- Keeps two folding blades on a drone motor while they swing freely.
- Datum: the motor bell's flat top, z = 0, on the rotor axis.
- Motor shaft: 1.5 mm, ending at z 4.5.
- Two posts on the bell, 4.75 mm either side of the axis: 3 mm across, ending at z 4.3, tapped M1.6.
- A blade eye turns on each post: 5.8 mm across, 3.2 mm high. Blades must fold at least 90° either way.
- A shoulder screw stands on each post; the underside of its head (4.3 mm across, 1.2 mm high) is at z 5.3.
- Speed up to 21,500 rpm; thrust 1.1 N upward for the pair. The posts take the blades' outward pull.
- Outdoors, dry, 0 to 40 °C.
- Needed: 120,000 a year.

Both eyes need a roof, and the roof needs a support between them, where 3.7 mm is free. So the hub is a bar on a 3.4 mm sleeve that stands on the bell. The sleeve holds the bar's underside at z 3.5 and leaves the eyes 0.3 mm of play in height.

The sleeve's 1.6 mm bore slips over the shaft with 0.05 mm of clearance all round, which centres the hub. Two 3.1 mm holes slip over the posts and fix its angle. The screw heads sink flush into 4.45 mm counterbores, with 1.8 mm of bar beneath them.

The bar is 16 x 6.5 mm with round ends, which leaves about 1 mm of wall round each head. It is symmetrical, for balance, and fits either way round.

Acetal slides well against the moving eyes. The part is injection moulded, parted under the bar, with the sleeve and bore formed by the core.

The model, in build123d:

```python
"""Rotor hub. Stands on the bell, centred by the shaft and clocked by the posts, and bridges both blade eyes."""

import math
from build123d import *

DRAFT = 0.7
LEAD_IN = 0.3
CENTRE = [(0, 0)]
PILOT_LEAD = 0.2
SHAFT_D = 1.5
SHAFT_OUT = 4.5
PIVOT = 4.75  # rotor axis to blade pivot
EYE_H = 3.2
EYE_PLAY = 0.15
HUB_W, HUB_H, HUB_SLEEVE = 6.5, 3, 3.4
HUB_GAP, HUB_BORE = EYE_H + 2 * EYE_PLAY, SHAFT_D + 0.1
PIN_HEAD, PIN_HEAD_H = 4.3, 1.2
PIVOT_D = 3
HEAD_SEAT = HUB_GAP + HUB_H - PIN_HEAD_H


def drafted(sketch, z0, z1, draft=DRAFT):
    """Solids from z0 to z1 that narrow toward z1."""
    root = Plane(origin=(0, 0, z0), z_dir=(0, 0, z1 - z0))
    solids = [Solid.extrude(face.translate((0, 0, z0)), (0, 0, z1 - z0)) for face in sketch.faces()]
    return [s.draft([f for f in s.faces() if abs(f.normal_at().Z) < 0.5], root, draft) if draft else s for s in solids]


def boss(sketch, z0, z1, draft=DRAFT):
    add(drafted(sketch, z0, z1, draft))


def pocket(sketch, z0, z1, draft=DRAFT):
    add(drafted(sketch, z0, z1, draft), mode=Mode.SUBTRACT)


def lead_in(places, d, z, way, wide=LEAD_IN):
    """A chamfer at the mouth of round holes that run from z toward way."""
    pocket(discs(d + 2 * wide, places), z, z + math.copysign(wide + 0.1, way), 45)


def discs(d, places=CENTRE):
    with BuildSketch() as sketch:
        with Locations(*places):
            Circle(d / 2)
    return sketch.sketch


def oblongs(w, l, places=CENTRE, r=0.0):
    with BuildSketch() as sketch:
        with Locations(*places):
            RectangleRounded(w, l, r) if r else Rectangle(w, l)
    return sketch.sketch


def both_sides(x, y):
    return [(x, y), (-x, y)]


top, pivots = HUB_GAP + HUB_H, both_sides(PIVOT, 0)
with BuildPart() as hub:
    boss(oblongs(2 * PIVOT + HUB_W, HUB_W, r=HUB_W / 2 - 0.05), HUB_GAP, top)
    fillet(hub.faces().sort_by(Axis.Z)[-1].edges(), 0.4)
    boss(discs(HUB_SLEEVE), HUB_GAP, 0)
    pocket(discs(HUB_BORE), 0, SHAFT_OUT + 0.8, 0)
    lead_in(CENTRE, HUB_BORE, 0, 1, PILOT_LEAD)
    pocket(discs(PIN_HEAD + 0.15, pivots), top, HEAD_SEAT, 0)
    pocket(discs(PIVOT_D + 0.1, pivots), HUB_GAP, HEAD_SEAT, 0)
    lead_in(pivots, PIVOT_D + 0.1, HUB_GAP, 1, PILOT_LEAD)

result = hub.part
```
